A float's controller knows how far its piston has moved from a multi-turn potentiometer, geared to the drive screw. This is the gear on the potentiometer's shaft. Heights count downward from the motor plate that holds the potentiometer.

- Shaft: 6 mm, ending at 19 mm, with a flat 0.5 mm deep on its last 8 mm. A panel nut fills the first 2.5 mm.
- Pinion: 29 teeth, module 0.8, 20 degrees, on an axis 40.8 mm away, with teeth from 6 to 12 mm.
- 46 turns of the pinion must give 18 to 19 turns here.
- The hull wall stands 31.2 mm from the shaft's axis, and a spacer 31.5 mm.
- Torque under 5 mN m, below 1 rpm.
- Little backlash, and no slip on the shaft.
- 720 a year.

Distance and module leave one answer: 2 x 40.8 / 0.8 = 102 teeth in all, so 73 here, and 46 x 29 / 73 = 18.3 turns. The tips then stand 30 mm from the axis, 1.2 mm clear of the hull wall.

At 5 mN m the teeth carry next to nothing, so weight and easy cutting decide: 6061-T6, turned, reamed and hobbed. The toothed disc is 4 mm thick and lies from 7 to 11 mm, inside the pinion's 6 mm face, so small errors in height don't matter. The teeth are cut 0.06 mm thin for a free but close mesh.

A hub 14 mm across reaches down 8 mm from the disc, to the end of the shaft. That is exactly the length of the flat, and the M3 set screw halfway along the hub presses on it, so the wheel can't turn on the shaft. The hub lies on the side away from the plate, where a hex key can reach it.

The part in CadQuery (millimetres):

```python
"""Potentiometer wheel; z = 0 is the disc's lower face, 11 mm below the motor plate, and z points up toward the plate."""

import math
import cadquery as cq

MODULE = 0.8
WHEEL_TEETH = 73
WHEEL_W = 4
BACKLASH = 0.06
WHEEL_HUB_D = 14
WHEEL_HUB_L = 8
POT_SHAFT_D = 6


def polar(radius, angle):
    return radius * math.cos(math.radians(angle)), radius * math.sin(math.radians(angle))


def gear(teeth):
    """Involute spur gear, 20 degrees, with a tooth on +x."""
    pitch_r = MODULE * teeth / 2
    base_r, root_r, tip_r = pitch_r * math.cos(math.radians(20)), pitch_r - 1.25 * MODULE, pitch_r + MODULE
    involute = lambda r: math.degrees(math.tan(math.acos(base_r / r)) - math.acos(base_r / r)) if r > base_r else 0
    half = lambda r: 90 / teeth - math.degrees(BACKLASH / 2 / pitch_r) + involute(pitch_r) - involute(r)
    radii = [root_r + (tip_r - root_r) * k / 4 for k in range(5)]
    section = cq.Workplane("XY").moveTo(*polar(root_r, -half(root_r)))
    for angle in (360 * k / teeth for k in range(teeth)):
        rising, falling = ([polar(r, angle + side * half(r)) for r in radii] for side in (-1, 1))
        section = (
            section.spline(rising[1:], includeCurrent=True)
            .lineTo(*falling[-1])
            .spline(falling[-2::-1], includeCurrent=True)
            .lineTo(*polar(root_r, angle + 360 / teeth - half(root_r)))
        )
    return section.close()


hub = cq.Workplane("XY").circle(WHEEL_HUB_D / 2).extrude(-WHEEL_HUB_L).faces("<Z").edges().chamfer(0.5)
screw_hole = (
    cq.Workplane("YZ", origin=(WHEEL_HUB_D / 2, 0, -WHEEL_HUB_L / 2))
    .circle(3 / 2)
    .extrude(-6)
)

result = (
    gear(WHEEL_TEETH)
    .extrude(WHEEL_W)
    .union(hub)
    .faces(">Z")
    .workplane(origin=(0, 0, 0))
    .hole(POT_SHAFT_D)
    .cut(screw_hole)
)
```
